- Closes the belt room in the right side of a welding robot's forearm, near the torch: hot spatter, IP56.
- Datum: x along the forearm, z up, wrist axis at (815, 0). Depth is measured from the forearm's milled rim.
- The rim is aluminium, 5 mm wide, and runs round a slender outline from x = 323 to 869, up to 90 above and 54 below the axis.
- M4 threads at (338, 72), (452, 85), (573, 81), (692, 71), (797, 54), (864, −14), (775, −44), (692, −26.5), (576, −20), (459, −26), (340, −36).
- A flat rubber gasket, 1 mm when clamped, lies between.
- Pulley and screw reach 6.5 mm out of the rim.
- Taken off to change the belt.
- 400 a year.

So close to the arc a plastic lid would be burnt through, and a thin sheet lid would bow between screws and leak. I cast it in A356 like the forearm, so both grow alike when warm. A sand pattern is cheap enough for 400 a year.

The cover follows the rim's outline and is 11 mm deep, with side walls of about 5 mm and a 4 mm roof. Its inside lies 8 mm from the forearm's rim, gasket included, which clears the pulley's screw by 1.5 mm. The rim is milled flat for the gasket.

Each of the eleven screws has a boss inside, about 13 mm across, so the gasket is pressed round the hole as well. Outside, the heads sit in notches 6 mm deep. These are open towards the edge, so water and dust run out of the lower six; the upper five open upwards, and drain only over the cover's outer face. The 4 mm heads stay below the surface. The outer edge is eased in two steps, so that it does not catch on work.

The model, in CadQuery:

```python
"""Right cover, where it sits on the forearm: y = 0 is the forearm's middle, its milled rim lies at y = -81, and the cover's outside looks to -y."""

import math
import cadquery as cq

STOCK = 3  # machining stock on castings
GASKET = 1
CLEARANCE = 4.5

TIP_R = 55
SEAM_Y = 81
COVER_Y = 93
FOREARM_WALL = 5
BEAM = [(323, 18), (326, 55), (334, 75), (356, 84), (405, 88), (470, 90), (575, 86), (690, 76), (770, 63), (815, TIP_R + 1), (846, 45), (866, 21), (869, -10), (856, -37), (832, -52), (802, -54),
        (760, -45), (690, -31), (580, -25), (470, -30), (405, -38), (360, -44), (336, -40), (326, -18)]  # outline of the side covers
COVER_SCREWS = [(338, 72), (452, 85), (573, 81), (692, 71), (797, 54), (864, -14), (775, -44), (692, -26.5), (576, -20), (459, -26), (340, -36)]
COVER_NOTCHES = (125, 90, 86, 83, 80, -15, -102, -97, -90, -84, -115)
RIM_Y = SEAM_Y + GASKET
SEAT_Y = RIM_Y + 5  # where the screw heads bear


def side(y):
    """A workplane for side outlines (x, z), looking to the robot's right."""
    return cq.Workplane("XZ", origin=(0, y, 0))


def beam_outline(y, inset=0):
    """The side outline, drawn in by inset."""
    spots = []
    for before, here, after in zip([BEAM[-1], *BEAM[:-1]], BEAM, [*BEAM[1:], BEAM[0]]):
        a, b = cq.Vector(*here) - cq.Vector(*before), cq.Vector(*after) - cq.Vector(*here)
        along = (a * (1 / a.Length ** 2) + b * (1 / b.Length ** 2)).normalized()
        spots.append((here[0] + along.y * inset, here[1] - along.x * inset))
    steps = [math.dist(a, b) ** 0.8 for a, b in zip(BEAM, [*BEAM[1:], BEAM[0]])]
    parameters = [sum(steps[:k]) for k in range(len(steps) + 1)]
    return side(y).spline(spots, periodic=True, parameters=parameters, makeWire=True).val()


# the cover as cast
cover = cq.Workplane(obj=cq.Solid.makeLoft(
    [beam_outline(-y, inset) for y, inset in ((SEAM_Y - 1, 0.3), (COVER_Y - 4, 0), (COVER_Y - 1.2, 1.3), (COVER_Y, 3.7))], True))

# the hollow, with the screw bosses left standing
hollow = cq.Workplane(obj=cq.Solid.makeLoft(
    [beam_outline(-y, inset) for y, inset in ((SEAM_Y - 3, FOREARM_WALL - 0.5), (COVER_Y - 4, FOREARM_WALL + 0.5))]))
for x, z in COVER_SCREWS:
    boss = cq.Solid.makeCone(12.5 / 2, 14 / 2, 13, cq.Vector(x, 9 - SEAT_Y, z), cq.Vector(0, -1, 0))
    hollow = hollow.cut(cq.Workplane(obj=boss))
cover = cover.cut(hollow)

# rim
cover = cover.cut(side(STOCK - RIM_Y).center(597, 17).rect(690, 200).extrude(STOCK))

# side cover notches
for (x, z), angle in zip(COVER_SCREWS, COVER_NOTCHES):
    a = math.radians(angle)
    notch = side(-SEAT_Y).moveTo(x + 10 * math.cos(a), z + 10 * math.sin(a)).slot2D(30, 10, angle).extrude(7)
    cover = cover.cut(notch)

# screw holes
cover = cover.cut(side(-RIM_Y).pushPoints(COVER_SCREWS).circle(CLEARANCE / 2).extrude(6))

result = cover
```
